- Keeps two neighbouring coils apart in a stator slot and shuts the slot towards the rotor. The coils may belong to different phases of a 230 V PWM supply.
- Quantity: 720,000 a year.
- Datum: motor axis and slot centreline. After winding, a 2 mm wide lane is free between the coils, out to the lined slot floor at about 33.8 mm radius.
- The slot's 0.2 mm lining ends in two lips beside the 2.4 mm opening. The lips lie 22.4 to 22.6 mm from the axis, measured along the teeth.
- The core is 42 mm long. Beyond it the coil ends rise 7 mm at the slot floor, with corners of 4.6 mm radius that start 2.4 mm out.
- In every other slot a wire links the two coils. It crosses the lane at the motor's rear end, 5.7 mm beyond the core; no wire crosses at the drive end.
- It is pushed in endwise after winding. Resin is then poured in and must fill the lane.
- About 106 °C in service.

A flat strip would part the coils but leave the slot open towards the rotor. A hat section does both. It is cut and folded from PET film faced with aramid paper, 0.2 mm thick in all and classed for 155 °C.

The two legs stand 2 mm apart over their outer faces, so each lies on a coil and the space between them stays open for resin. They run out to a crown at 33 mm radius. At the bore side the film turns outwards into two wings that lap behind the lining's lips, so no wire can slip out through the opening.

The length is 52 mm, 5 mm beyond the core at each end. By that point the rounded coil corners have drawn back at least 0.8 mm from the lane on each side, so more than 3 mm separates the coils where the film stops. It also stops 0.7 mm short of the link wire. That wire bars the way in from the rear, so the separators go in from the drive end.

The model, in FreeCAD:

```python
"""Phase separator. A hat of film in the needle's lane: a leg lies on each coil, and its wings lap the liner's lips and shut the slot."""

import FreeCAD as App
import Part
from FreeCAD import Vector
from math import cos, radians, sin, tan

SLOTS = 12
SHEET = 0.35
SHEETS = 120
STACK_L = SHEET * SHEETS
TOOTH_W = 5.8
TOOTH_TIP = 22.4
TOOTH_ROOT = 32.85
HALF_SLOT = 180 / SLOTS
FILM = 0.2
SEPARATOR_OUT = 5
SEPARATOR_L = STACK_L + 2 * SEPARATOR_OUT
LINED_TIP, LINED_ROOT, LINED_W = TOOTH_TIP + FILM, TOOTH_ROOT - FILM, TOOTH_W + 2 * FILM
NEEDLE_LANE = 2


def polar(r, angle):
    return r * cos(radians(angle)), r * sin(radians(angle))


def turned(point, angle):
    c, s = polar(1, angle)
    return point[0] * c - point[1] * s, point[0] * s + point[1] * c


def lean(height, angle):
    return height * tan(radians(angle))


def beside_lane(u, off):
    """How far from its tooth's middle, at u along the tooth, a point lies that is so far off the slot's middle."""
    return lean(u, HALF_SLOT) - off / cos(radians(HALF_SLOT))


def separator_folds():
    wing, leg = LINED_TIP + FILM / 2, (NEEDLE_LANE - FILM) / 2
    side = [turned((wing, LINED_W / 2 + FILM), -HALF_SLOT), turned((wing, beside_lane(wing, leg)), -HALF_SLOT), (LINED_ROOT + 0.5, -leg)]
    return [*side, *[(x, -y) for x, y in reversed(side)]]


def film_side(points, off, radius):
    """The edges of the film's side that lies so far to the left of its middle line, whose folds have this radius."""
    ways = [(q - p).normalize() for p, q in zip(points, points[1:])]
    lefts = [Vector(-way.y, way.x, 0) for way in ways]
    edges = []
    start = points[0] + lefts[0] * off
    for i in range(1, len(points) - 1):
        inward = (ways[i] - ways[i - 1]).normalize()
        centre = points[i] + inward * (radius / cos(ways[i - 1].getAngle(ways[i]) / 2))
        hand = 1 if inward.dot(lefts[i]) > 0 else -1
        r = radius - hand * off
        bend_start = centre - lefts[i - 1] * (hand * r)
        bend_end = centre - lefts[i] * (hand * r)
        edges.append(Part.LineSegment(start, bend_start).toShape())
        edges.append(Part.Arc(bend_start, centre - inward * r, bend_end).toShape())
        start = bend_end
    end = points[-1] + lefts[-1] * off
    edges.append(Part.LineSegment(start, end).toShape())
    return edges, points[0] + lefts[0] * off, end


folds = separator_folds()
length = SEPARATOR_L

points = [Vector(x, y, -length / 2) for x, y in folds]
left, left_start, left_end = film_side(points, FILM / 2, 1.5 * FILM)
right, right_start, right_end = film_side(points, -FILM / 2, 1.5 * FILM)
first_end = Part.makeLine(right_start, left_start)
last_end = Part.makeLine(left_end, right_end)
outline = Part.Wire([*left, last_end, *reversed(right), first_end])
strip = Part.Face(outline).extrude(Vector(0, 0, length))

result = strip
Part.show(result)
```
